This is the smallest full block of a grooved construction kit. In a toy forklift it joins parts of the chassis and the fork carriage.

- It fills one square of a 15 mm grid in all three directions.
- Four sides and one end must receive the kit's studs and strips. These have a round head of 4.08 mm, its centre 2.1 mm from the joint face, and a neck of 2.8 mm. They reach in by up to 3.7 mm. The sides also take 4 mm axles.
- Strips must be able to slide through from end to end.
- The other end holds a separate stud, pressed in on the centreline. Its barbed shank is 3.08 mm across and 7 mm long.
- Worst pull on one stud: 51 N.
- Pupils join and part it by hand, indoors.
- 110,000 a year.

Sliding joints on five faces mean undercut grooves, and they must spring a little without cracking, so I mould the block in PA6. Each groove has a 4 mm bore centred 2.1 mm deep and a 3 mm mouth. It is 4.1 mm deep, which clears a 3.7 mm strip.

The four side grooves run the full length and are formed by slides from the ends. The groove across the end face is drawn sideways.

A stud bears on two lips, about 0.78 mm thick at the mouth and 4.08 mm long. At 51 N they shear at 51/(2 x 0.78 x 4.08) = 8 MPa.

The stud's hole is 3 mm across and 7 mm deep, so the shank grips by 0.08 mm. A narrower core carries on to 9 mm. It leaves 1.9 mm to the end groove, and the stud's hole also has 1.9 mm to each side groove. The block still cools unevenly: its four corners, between the side grooves, are about 5.5 mm thick. They set the cooling time, and can sink or hold voids, so the first mouldings must be cut through and their grooves gauged. If the corners sink too far, a 2 mm core down each from the stud's end leaves about 1.8 mm of wall beside it. The long edges are chamfered by 0.3 mm, those round the ends by 0.15 mm.

The model, in CadQuery:

```python
"""Block 15."""

from math import radians, tan
import cadquery as cq

GRID, HALF = 15, 7.5
BORE, MOUTH, SINK = 4, 3, 2.1  # a groove: its round bore, its mouth, and the bore's centre under the face
SHANK_D, SHANK_LONG = 3, 7  # the stud's shank in its block
EDGE = 0.3
DRAFT = 0.6
SLOPE_OF_DRAFT = tan(radians(DRAFT))

length = GRID

part = (
    cq.Workplane("XY")
    .box(GRID, GRID, length, centered=(True, True, False))
    .edges("|Z")
    .chamfer(EDGE)
    .faces("<Z or >Z")
    .edges()
    .chamfer(EDGE / 2)
)

# grooves in the four sides
side_bores = cq.Workplane("XY").polarArray(HALF - SINK, 0, 360, 4).circle(BORE / 2).extrude(length)
side_mouths = cq.Workplane("XY").polarArray(HALF - SINK / 2, 0, 360, 4).rect(SINK, MOUTH).extrude(length)
part = part.cut(side_bores.union(side_mouths))

# groove in the bottom, along y
bottom_bore = cq.Workplane("XZ").center(0, SINK).circle(BORE / 2).extrude(HALF, both=True)
bottom_mouth = cq.Workplane("XZ").center(0, SINK / 2).rect(MOUTH, SINK).extrude(HALF, both=True)
part = part.cut(bottom_bore.union(bottom_mouth))

# hole for the shank, with the drafted core below it
core_end = 6
core_radius = SHANK_D / 2 - 0.3
shank_end = length - SHANK_LONG
shank_hole = (
    cq.Workplane("XZ")
    .polyline(
        [
            (0, length),
            (SHANK_D / 2, length),
            (SHANK_D / 2, shank_end),
            (core_radius + (shank_end - core_end) * SLOPE_OF_DRAFT, shank_end),
            (core_radius, core_end),
            (0, core_end),
        ]
    )
    .close()
    .revolve(360, (0, 0, 0), (0, 1, 0))
)

result = part.cut(shank_hole)
```
